- Closes the rear of an 80 mm robot joint, carries the end of its turning cable tube and cools the drive. Heights run from the outer face, positions from the axis.
- Housing: face at 13.5, with a 76.96 mm spigot down to 11.5.
- Four 5 mm hexagon studs, M2.5, ending at 2.2 on a 67.5 mm circle at 45°; they must take the clamping.
- Tube: 19.04 mm, ending at 0.3, in a bearing 25.4 outside × 3.97 from 1.2.
- Circuit board underside at 8.2. Its transistors, at (25.5, 0), cool through a soft pad 10 × 24 × 1.5, squeezed by 0.3.
- Sockets facing out: power 10.2 × 5.2 at (0, −24); battery 5.75 × 4.25 at (−14, −24); two bus, 4.25 × 8.25, at (−28, ±6). Battery and bus plugs have latches worked by fingertip.
- An inner plug's latch reaches down to 1.2 near (0, 30).
- 2,000 a year, no dies.

Four studs take the clamping, so the cover must not also land on the housing. Its skirt stops at 13.2 mm, 0.3 short, and the 2.2 mm floor bears on the studs under countersunk screws.

I turn it from 6061, which carries heat well and needs no die, and then mill the floor. Two islands stay standing. One is a 28 mm hub with a 25.39 mm seat that grips the tube's bearing. The other is a block under the transistors, with its seat at 7.0 mm, so the 1.5 mm pad is squeezed by 0.3. A rim 0.4 mm high keeps the pad in place.

The power window has 1 mm of play all round. The latched plugs get 6.5 mm on each long side for a fingertip, and the two bus sockets share one window. The inner plug's latch would touch the floor, so a pocket there goes down to 0.9 mm.

CAD program (CadQuery, mm):

```python
"""Rear cover."""

import cadquery as cq

BODY_D = 80  # h7, the joint's outside
COVER_H = 13.5
EDGE = 0.3  # edge break and lead-in
PILOT = 0.01  # the tube's end is this much smaller than its bearing's bore
PRESS = 0.01  # grip on the tube bearing's thin outer ring, which also has a shoulder and retaining compound
SEAM, SEAM_EDGE = 0.3, 0.15  # the cover bears on its studs, so its skirt stops short of the housing
CLEAR = {1.6: 1.8, 2: 2.2, 2.5: 2.9, 3: 3.4}
COUNTERSINK = {2: 4.5, 2.5: 5.6}
COVER_BORE = 77
COVER_ROOM_D = 76.6
Z_WEB = 28
STUD_PCD = 67.5  # circle of the four studs that the cover is screwed to
EAR_T = 1.6
TUBE_BEARING_BORE = 19.05
TUBE_BEARING_D = 25.4
TUBE_BEARING_LIP_D = 23.6
TUBE_END_D = TUBE_BEARING_BORE - PILOT
Z_TUBE_BEARING = 1.2
POST_L = 12
FOOT_L = 6
SPACER_H = 3
SENSOR_T = 1.6
DRIVE_T = 1.6
Z_SENSOR = Z_WEB - EAR_T - POST_L - SENSOR_T
Z_DRIVE = Z_SENSOR - SPACER_H - DRIVE_T
COVER_FLOOR = Z_DRIVE - FOOT_L
PAD_AT, PAD_W, PAD_L, PAD_R, PAD_T = (25.5, 0), 10, 24, 4, 1.5  # thermal pad under the bridge
PAD_SQUEEZE, PAD_SUNK, PAD_RIM = 0.3, 0.4, 1.2
Z_PAD_SEAT = Z_DRIVE - PAD_T + PAD_SQUEEZE
COVER_HUB_D, COVER_HUB_H, BORE_GAP = 28, 5.2, 0.2
POWER_AT = (0, -24, 0)
POWER_SIZE = (10.2, 5.2, 8)
BUS_AT, BUS_SIZE = [(-28, 6, 90), (-28, -6, 90)], (8.25, 4.25, 4.05)  # JST GH, 4 poles
BATTERY_AT, SMALL_SIZE = (-14, -24, 0), (5.75, 4.25, 4.05)  # JST GH, 2 poles
PHASE_AT = (0, 19.3, 0)
PHASE_SIZE = (9.65, 9.9, 4.4)
PHASE_MATED_H = 7
PHASE_PLUG_OUT = 7
PLUG_ROOM, LATCH_ROOM, COVER_WINDOW_R = 1, 6.5, 1.7
LATCH_POCKET_W, LATCH_POCKET_L = 7, 11  # in the cover's floor, under the phase plug's thumb latch
LATCH_POCKET_AT, Z_LATCH_POCKET = (PHASE_AT[0], PHASE_AT[1] + (PHASE_SIZE[1] + PHASE_PLUG_OUT) / 2), Z_DRIVE - PHASE_MATED_H - 0.3


def rear_cover_section():
    """As turned; the floor is then milled down round the hub and the heat boss."""
    bore, relief, seat, boss = TUBE_END_D / 2 + BORE_GAP, Z_TUBE_BEARING - EDGE, (TUBE_BEARING_D - PRESS) / 2, Z_PAD_SEAT + PAD_SUNK
    body, skirt, lip, hub, top = BODY_D / 2, COVER_BORE / 2, TUBE_BEARING_LIP_D / 2, COVER_HUB_D / 2 + 1, COVER_H - SEAM
    outside = [(body - 0.5, 0), (body, 0.5), (body, top - SEAM_EDGE), (body - SEAM_EDGE, top)]
    inside = [(bore + EDGE, 0), (bore, EDGE), (bore, relief), (lip, relief), (lip, Z_TUBE_BEARING), (seat, Z_TUBE_BEARING),
              (seat, COVER_HUB_H - EDGE), (seat + EDGE, COVER_HUB_H), (hub, COVER_HUB_H), (hub, boss), (skirt, boss),
              (skirt, top - EDGE), (skirt + EDGE, top)]
    return outside + inside[::-1]


def cover_windows():
    """x, y, width and length of the openings under the outer sockets. The bus sockets share one, and a latched plug has room for a fingertip on each side."""
    (x, y, _), (_, other, _) = BUS_AT
    bus = ((x, (y + other) / 2, BUS_AT[0][2]), (BUS_SIZE[0] + y - other, *BUS_SIZE[1:]), LATCH_ROOM)
    sockets = [(POWER_AT, POWER_SIZE, PLUG_ROOM), (BATTERY_AT, SMALL_SIZE, LATCH_ROOM), bus]
    return [(x, y, *(width + 2 * PLUG_ROOM, depth + 2 * room)[::-1 if turn else 1]) for (x, y, turn), (width, depth, _), room in sockets]


def rounded_block(at, z, width, length, height, radius):
    """Block with rounded upright edges, standing on z."""
    return cq.Workplane("XY", origin=(*at, z)).rect(width, length).extrude(height).edges("|Z").fillet(radius)


cover = cq.Workplane("XZ").polyline(rear_cover_section()).close().revolve(360, (0, 0, 0), (0, 1, 0))

heat_boss = rounded_block(PAD_AT, COVER_FLOOR, PAD_W + 2 * PAD_RIM, PAD_L + 2 * PAD_RIM, Z_DRIVE - COVER_FLOOR, PAD_R + PAD_RIM)
room = (
    cq.Workplane("XY", origin=(0, 0, COVER_FLOOR))
    .circle(COVER_ROOM_D / 2)
    .circle(COVER_HUB_D / 2)
    .extrude(Z_DRIVE - COVER_FLOOR)
    .cut(heat_boss)
)
cover = cover.cut(room)
cover = cover.cut(rounded_block(PAD_AT, Z_PAD_SEAT, PAD_W + 0.2, PAD_L + 0.2, PAD_T, PAD_R + 0.1))
cover = cover.cut(rounded_block(LATCH_POCKET_AT, Z_LATCH_POCKET, LATCH_POCKET_W, LATCH_POCKET_L, COVER_FLOOR, COVER_WINDOW_R))

for x, y, width, length in cover_windows():
    cover = cover.cut(rounded_block((x, y), 0, width, length, COVER_FLOOR, COVER_WINDOW_R))

cover = (
    cover.faces("<Z")
    .workplane(origin=(0, 0, 0))
    .polarArray(STUD_PCD / 2, 45, 360, 4)
    .cskHole(CLEAR[2.5], COUNTERSINK[2.5], 90, COVER_FLOOR)
)

result = cover
```
